- Link under a cabin roof that steers a powered door of a delivery robot. 6,000 a year, two per robot.
- Datum: pivot axis, link's underside; x toward the door's pin, y to the rear, z up, mm; door shut.
- Pivot: steel pin 5.96, collar at z 14, clip below.
- Door's pin: shoulder screw from below at x 137.3, M5 thread 9.5 long.
- Shut stop: fixed pin, 10 across, at (75, 12).
- Lock: 6 mm bolt at (86, -10.6), sprung down to z 3, lifts to z 9. With the door ajar it must be kept up until the magnet is 26 from its switch.
- Switch above (56, 0), face at z 15.5; wants a 6 × 3 magnet 3 below it.
- Open stop: after 105° of swing a fixed post, 16 across, z 7 to 14, stands at (22.6, -22.8) in the link's own frame. A shaft, up to 12 across, runs on down from it past the link. The motor presses the link on it with 55 N.

Five functions meet on this one lever, and moulding is the cheap way to gather them. Glass-filled nylon is stiff, and it runs on the steel pin without a bush.

The bar is 14 wide, so its rear edge lies on the shut stop and its front edge 0.6 from the bolt. Ribs 7 high frame a 4 mm web, and the dropped bolt laps them by 4. The underside is flat, which puts everything in one half of the mould.

The pivot hub rises to 13.7, just under the collar, and keeps the link from tilting. At the far end a boss 10 high takes a heat-set M5 insert, since a thread in the nylon itself would wear. The magnet sits in a boss that ends at z = 12.5.

For the open stop a round boss, 10 across, stands at (31.8, -13.8) on a web of its own. There its face meets the post.

A narrow land runs back from the bar, to 19 degrees behind its axis. The bolt rides on it, so it can't drop until the magnet is clear of its switch.

The model, in build123d:

```python
"""Right guide link."""

import math
from functools import cache
from build123d import *

GUIDE_AT = (-176, 45)
LINK_AT = (-98, 158)
LINK_L = math.dist(LINK_AT, GUIDE_AT)
PIN_D = 6
PIN_L = 16
LINK_W, LINK_T, LINK_RIB, INSERT_L = 14, 4, 7, 10
MAGNET, MAGNET_R, MAGNET_TOP = (6, 3), 56, 12.5  # in the link, 3 under the end switch when the leaf is shut
LINK_HORN = (31.8, -13.8)  # a boss on the link, which meets the fixed post when the door is open
BOLT_LAND = (3.6, 19)  # width, and degrees behind the link: the bolt rides on it until the magnet is 26 from the end switch
PIN_SEAT = (12, 2)
LOCK_R = 86


def polar(length, degrees):
    return Vector(length * math.cos(math.radians(degrees)), length * math.sin(math.radians(degrees)))


def rise(run, degrees):
    return run * math.tan(math.radians(degrees))


def oblong(x0, x1, y0, y1, r=0):
    return [(x0, y0, r), (x1, y0, r), (x1, y1, r), (x0, y1, r)]


def profile(points):
    """A face through corners (x, y) or (x, y, radius)."""
    if sum(a[0] * b[1] - a[1] * b[0] for a, b in zip(points, [*points[1:], points[0]])) < 0:
        points = points[::-1]
    corners, turns = [Vector(p[0], p[1]) for p in points], []
    for k, (corner, point) in enumerate(zip(corners, points)):
        if len(point) < 3 or not point[2]:
            turns.append([corner])
            continue
        back, on = (corners[k - 1] - corner).normalized(), (corners[(k + 1) % len(corners)] - corner).normalized()
        half, r = math.acos(back.dot(on)) / 2, point[2]
        turns.append([corner + back * r / math.tan(half), corner + (back + on).normalized() * (r / math.sin(half) - r), corner + on * r / math.tan(half)])
    edges = []
    for turn, following in zip(turns, [*turns[1:], turns[0]]):
        edges += [Edge.make_three_point_arc(*turn)] if len(turn) == 3 else []
        edges.append(Edge.make_line(turn[-1], following[0]))
    return Face(Wire(edges))


def peg(place, d, length, draft=0.0, start=0.0):
    """A round body behind a screw's seat that widens away from it."""
    plane = Plane(place * Pos(0, 0, -start) * Rot(180, 0, 0))
    return Solid.make_cone(d / 2, d / 2 + rise(length, draft), length, plane) if draft else Solid.make_cylinder(d / 2, length, plane)


def well(place, d, length, draft=1.0):
    """The room in front of a screw's seat."""
    return peg(place * Rot(180, 0, 0), d, length, draft)


@cache
def make_right_guide_link():
    upright, (land, behind_link), half = (Align.CENTER, Align.CENTER, Align.MIN), BOLT_LAND, LINK_W / 2
    track = LOCK_R + 0.6
    heel, horn = polar(track, behind_link), Vector(LINK_HORN)
    with BuildPart() as link:
        with BuildSketch():
            with Locations((LINK_L / 2, 0)):
                SlotCenterToCenter(LINK_L, LINK_W)
        extrude(amount=LINK_RIB, taper=1)
        with BuildSketch():  # the bolt's land
            add(profile([(track - land / 2, half - 2), (track + land / 2, half - 2), (heel.X + land / 2, heel.Y, 1), (heel.X - land / 2, heel.Y, 1)]))
        extrude(amount=LINK_RIB, taper=1)
        with BuildSketch():  # the web of the open stop
            add(profile([(horn.X - 24, 0), (horn.X - 2, horn.Y - 6, 5), (horn.X + 6, horn.Y - 6, 5), (horn.X + 34, 0)]))
        extrude(amount=LINK_T, taper=1)
        with BuildSketch(Plane.XY.offset(LINK_T)):  # this leaves a rib along each edge, and one across under the bolt
            add([profile(oblong(a, b, 2.6 - half, half - 2.6)) for a, b in ((2, track - land / 2), (track + land / 2, LINK_L - 2))])
        extrude(amount=LINK_RIB, taper=-2, mode=Mode.SUBTRACT)
        Cone(6, 5.7, PIN_L - PIN_SEAT[1] - 0.3, align=upright)
        with Locations((LINK_L, 0)):
            Cone(6, 5.8, INSERT_L, align=upright)
        with Locations((MAGNET_R, 0), horn):
            Cone(5, 4.8, MAGNET_TOP, align=upright)
        add([well(Pos(0, 0), PIN_D + 0.15, PIN_L, 0.5), well(Pos(MAGNET_R, 0), 4, PIN_L), well(Pos(horn), 4, PIN_L, 0.55)], mode=Mode.SUBTRACT)
        add(well(Pos(MAGNET_R, 0, MAGNET_TOP - MAGNET[1]), MAGNET[0] + 0.1, PIN_L), mode=Mode.SUBTRACT)
        add(well(Pos(LINK_L, 0), 5.92, INSERT_L, 0.52), mode=Mode.SUBTRACT)  # the catalogue's hole of 6 for a heat-set insert M5
    return link.part


result = make_right_guide_link()
```
